This is the straight link between the shoulder and elbow housings of a robot arm.

Each housing ends in a spigot, Ø91.88 and 16 mm long, behind a flat shoulder. The two shoulders face each other 309 mm apart on one axis. Every spigot has twelve radial M3 threads, 5.5 mm from its shoulder, at 15° and every 30° on. Retaining compound fills the play and seals the seam, but the screws must carry the load without it.

Worst load is 200 N m of bending when a brake drops in. Holding a full load stretched out gives a steady 120 N m, and the link should tilt by less than 0.5 mrad under that. Four thin wires run inside. The housings are Ø106, and the link mustn't stand out past them. Guests brush against it, so no screw head may protrude. Weight counts, as the shoulder carries it.

Stiffness sets the section; strength comes free. Drawn 6061 tube, Ø100 × 5, tilts by 120,000 × 309/(69,000 × 1.69 million) = 0.32 mrad. At Ø80 × 5 it would be twice as soft and miss the limit. Steel of this size would weigh nearly three times as much.

The tube is sawn, then faced and bored at both ends on the mill. The bores are Ø92 and 17 mm deep, so the ends seat on the housings' shoulders before the spigots bottom. That leaves a 4 mm wall there. With twelve countersunk holes through it, the stress at 200 N m is about 9 MPa.

The screws are countersunk M3 with heads 0.3 mm under the skin. If they carry all the bending, the worst one takes 4 × 200/(12 × 0.092) = 725 N in shear, some 145 MPa. Small chamfers lead the spigots in.

The part in build123d (millimetres):

```python
"""Upper arm tube."""

import math
from types import SimpleNamespace
from build123d import *

UPPER_ARM = 425
XT30, MR30, MICRO_FIT, PICO_LOCK, GH, SH = (2.6, 5, 7), (2.6, 3.5, 7), (2.2, 3, 7), (1.1, 2, 3), (2.1, 1.25, 3), (1.6, 1, 3)


def port(kind, angle, mouth, side=0):
    """A side-entry socket on a round board, whose mouth lies along a ray and to its left."""
    return SimpleNamespace(kind=kind, z=kind[0], pitch=kind[1], depth=kind[2], angle=angle, mouth=mouth, side=side)


LARGE = SimpleNamespace(
    name="Large", od=106, bore=99, seat_bore=80, seat_t=6, window=74, shell_m=5, shell_hole=5.8,  # shell and its inner flange, whose holes are ISO 273 coarse
    screws=12, m=4, pcd=90, thread=9, pilot=80, tack=3, output_screw=30, shell_screw=20, unit_screw=12,  # bolt circle of the joint
    flange_t=6, web_d=72, web_z=3, hub_z=16.5, nose_seal=34, nose_seal_w=4, tube_d=21, tube_bore=16, tube_bearing=27,  # output flange and cable tube
    pitch_d=63.5, spline_d=82, spline_pcd=74, spline_bore=7.5, spline_screw=20, register=66, cam_d=45.2, cam_w=9,  # size 25 gear
    roller=4, race_d=76, race_z=13, race_step=17,  # output bearing
    hat_z=8.5, outer_z=23.5, spline_z=25, plate_z=37, carrier_z=44, seat_z=50, scallop=8,
    shaft_bore=23, journal=30, bearing_od=42, seal_od=37, washer_id=35, washer_t=0.5, nut_af=32,
    stator_d=70, stack=25, rim=2, gap_d=51, rotor_bore=40, stack_z=51, carrier_d=78,
    brake_d=70, brake_t=14, brake_pcd=62, motor_ring=48, output_ring=38, reader_d=53, reader_pcd=40, board_d=78, board_hole=18,
    reader_bore=28, steady_z=-1.5,  # height of the bearing on the drive unit's thin cable tube, from the back of its encoder board
    outer=port(XT30, 0, 26.5), outer_bus=port(GH, 0, 32, 12), inner=port(XT30, 140, 18), inner_bus=port(GH, 40, 21), wrist=port(MICRO_FIT, 95, 16),
    motor=port(MR30, 240, 24.4, -4), sensor=port(SH, 240, 32, 7), brake=port(SH, 200, 32), encoder=port(SH, 326, 32),
    bridge_row=16.7, bridge_pitch=12, pad_l=38, pad_w=7,  # power stage and its gap pad
    annulus=44, lead=2.2, lead_r=37.4, lead_slot=20, notch=33, grommet_d=17.4, clamp_d=14, wave=3.5)  # cable ways
SMALL = SimpleNamespace(
    name="Small", od=85, bore=78, seat_bore=60, seat_t=5, window=54, shell_m=4, shell_hole=4.8,  # shell and its inner flange, whose holes are ISO 273 coarse
    screws=8, m=3, pcd=69, thread=6.5, pilot=60, tack=2.5, output_screw=25, shell_screw=16, unit_screw=10,  # bolt circle of the joint
    flange_t=5.5, web_d=52, web_z=0, hub_z=13, nose_seal=22, nose_seal_w=3, tube_d=13, tube_bore=10, tube_bearing=18,  # output flange and cable tube
    pitch_d=43.2, spline_d=62, spline_pcd=54, spline_bore=6.2, spline_screw=18, register=46, cam_d=30.3, cam_w=6.5,  # size 17 gear
    roller=3, race_d=56, race_z=11.5, race_step=14.5,  # output bearing
    hat_z=7.5, outer_z=19.5, spline_z=21, plate_z=31, carrier_z=37.5, seat_z=41.5, scallop=6.6,
    shaft_bore=14, journal=20, bearing_od=32, seal_od=26, washer_id=26.4, washer_t=0.4, nut_af=22,
    stator_d=50, stack=14, rim=1.6, gap_d=35, rotor_bore=26, stack_z=45, carrier_d=57,
    brake_d=52, brake_t=13, brake_pcd=45, motor_ring=34, output_ring=24, reader_d=36, reader_pcd=27, board_d=58, board_hole=13,
    reader_bore=16.5, steady_z=0.3,  # the same height in the small drive unit
    outer=port(MICRO_FIT, 0, 19.5), outer_bus=port(GH, 0, 22.5, 9.3), inner=port(MICRO_FIT, 95, 14.5), inner_bus=port(GH, 155, 12),
    motor=port(PICO_LOCK, 240, 22.5, -1), sensor=port(PICO_LOCK, 240, 22.5, 4), brake=port(SH, 128, 23.3), encoder=port(SH, 326, 23.3),
    bridge_row=19, bridge_pitch=8.2, pad_l=26, pad_w=5,  # power stage and its gap pad
    annulus=34.5, lead=1.4, lead_r=27.8, lead_slot=14, notch=24.5, grommet_d=11, clamp_d=7.8, wave=2)  # cable ways
LEAD_IN = 0.5
GEAR_PILOT = 1.5
BEARING_W = 7
SEAL_W = 4
LIP = 1
WASHER_H = 1.6
CARRIER_LIP = 1.5
WINDING = 4
SEAM_GAP = 0.25
BOARD_T = 1.6
SPACER_L = 3
RING_TOP = 4
RING_T = 2
READ_GAP = 0.5
CHIP_T = 1
HUB_PILOT = 2
LOCK_T = 2
TUBE_BEARING_W = 4
SIGNAL_SLOT = 8
WAVE_HUB = 2
BRAKE_HUB = 7
SHAFT_NUT_T = 4
RUN_OUT = 2.2
for j in (LARGE, SMALL):
    half = 180 / j.screws
    j.output_angles = [2 * half * k for k in range(j.screws)]  # screws to the neighbour, reached through the scallops
    j.land_angles = [a + half for a in j.output_angles]  # between the scallops
    j.tack_angles, j.dowel_angle = (half, 180 + half), 90 + half
    j.unit_angles = (90 + half, 270 + half)  # hold the unit together; their heads clock it in the shell
    j.shell_angles = [a for a in j.land_angles if a not in j.unit_angles]
    j.held_by = (j.shell_angles, j.shell_m), (j.unit_angles, j.m)
    j.flange_d = j.bore - 2 * SEAM_GAP
    j.brim_d, j.spline_pilot, j.bell_bore = j.flange_d - 2, j.register + 2, j.brake_d + 0.2
    j.spline_seat = j.carrier_z - j.m - 0.5
    j.seal_z = j.plate_z - GEAR_PILOT
    j.washer_z = j.seal_z + SEAL_W + LIP
    j.bearing_z, j.plate_back = j.washer_z + WASHER_H, j.carrier_z + 2
    j.lip_z = j.stack_z + j.stack + WINDING + 1
    j.rear_z = j.lip_z + CARRIER_LIP
    j.brake_z = j.rear_z + BEARING_W
    j.brake_top = j.brake_z + j.brake_t
    j.ring_top = j.brake_top + RING_TOP
    j.reader_z = j.ring_top + READ_GAP + CHIP_T
    j.ceiling = j.reader_z + BOARD_T
    j.tube_bearing_z, j.bell_top = j.ceiling + j.steady_z, j.ceiling + TUBE_BEARING_W
    j.board_z = j.bell_top + SPACER_L
    j.cam_end, j.nose_seal_z, j.grommet_z = j.seal_z - 1, j.hub_z - j.nose_seal_w, j.web_z - 1
    j.wave_z, j.rear_step, j.encoder_hub_z = j.cam_end - j.cam_w - WAVE_HUB, j.brake_z - 0.5, j.brake_z + BRAKE_HUB
    j.shaft_z, j.nose_end, j.shaft_end = j.nose_seal_z + 0.5, j.wave_z - SHAFT_NUT_T - 1, j.ring_top - RING_T - 0.5
    j.step, j.shaft_thread, j.nose, j.tube_journal = j.journal - 2, j.journal - 3, j.journal - 4, j.tube_d - 1
    j.step_start, j.step_end, j.rotor_end = j.wave_z + RUN_OUT, j.encoder_hub_z + HUB_PILOT, j.stack_z + j.stack + 1
    j.shaft_threads, j.hub_thread_z = [(j.nose_end, j.step_start - 1.2), (j.shaft_end, j.step_end + 1.2)], j.step_end + RUN_OUT
    j.lock_z = j.tube_bearing_z + TUBE_BEARING_W
    j.tube_thread = (j.lock_z + LOCK_T, j.lock_z - 1)
    j.notches = [(j.motor.angle, j.lead_slot), (j.brake.angle, SIGNAL_SLOT), (j.encoder.angle, SIGNAL_SLOT)]
SPIGOT_L = 16
RADIAL_Z = 5.5
SCREW_SINK = 0.3
TWELVE = range(15, 375, 30)
UPPER_TUBE = SimpleNamespace(d=100, wall=5, socket=92, near=TWELVE, far=TWELVE)
ARM = SimpleNamespace(j=LARGE, length=129, branch=74, out=58, blend=5, tube=UPPER_TUBE, clock=0)
UPPER_TUBE.length = UPPER_ARM - 2 * ARM.out
CLEARANCE = {2: 2.4, 2.5: 2.9, 3: 3.4, 4: 4.5, 5: 5.5, 6: 6.6, 8: 9, 10: 11}
SUNK_HEAD = {2: (4.48, 1.3), 2.5: (5.6, 1.5), 3: (6.72, 2), 4: (8.96, 2.5)}  # ISO 10642: head, key
DOWN = (Align.CENTER, Align.CENTER, Align.MAX)


def radial(r, angle, z):
    """A place at radius r whose z points outward."""
    return Rot(0, 0, angle) * Pos(r, 0, z) * Rot(0, 90, 0)


def corners(profile):
    """(radius, z) of a turned profile, whose rows are (diameter, z) or (diameter, z, chamfer)."""
    points, out = [(row[0] / 2, row[1]) for row in profile], []
    for k, (here, row) in enumerate(zip(points, profile)):
        if len(row) == 2:
            out.append(here)
            continue
        for other in (points[k - 1], points[(k + 1) % len(points)]):
            part = row[2] / math.dist(here, other)
            out.append(tuple(a + (b - a) * part for a, b in zip(here, other)))
    return out


def section(profile):
    """The sketch of a turned profile, to revolve about z."""
    with BuildSketch(Plane.XZ) as sketch:
        with BuildLine():
            Polyline(*corners(profile), close=True)
        make_face()
    return sketch.sketch


def holes(places, d, depth):
    """Holes that go down each place's z."""
    with Locations(*places):
        Cylinder(d / 2, depth, align=DOWN, mode=Mode.SUBTRACT)


def tube_profile(t):
    depth, bore = SPIGOT_L + 1, t.d - 2 * t.wall
    return [(t.socket, 0, LEAD_IN), (t.d, 0, LEAD_IN), (t.d, t.length, LEAD_IN), (t.socket, t.length, LEAD_IN),
            (t.socket, t.length - depth), (bore, t.length - depth), (bore, depth), (t.socket, depth)]


def tube_screws(t):
    """Places of the radial screw heads, just under the tube's skin."""
    return [radial(t.d / 2 - SCREW_SINK, a, z) for angles, z in ((t.near, RADIAL_Z), (t.far, t.length - RADIAL_Z)) for a in angles]


t = UPPER_TUBE

with BuildPart() as tube:
    revolve(section(tube_profile(t)).rotate(Axis.Z, 7.5))
    holes(tube_screws(t), CLEARANCE[3], t.wall)
    with Locations(*[p * Pos(0, 0, 0.5) for p in tube_screws(t)]):
        Cone(1.5, SUNK_HEAD[3][0] / 2 + 0.5, SUNK_HEAD[3][0] / 2 - 1, align=DOWN, mode=Mode.SUBTRACT)

result = tube.part
```
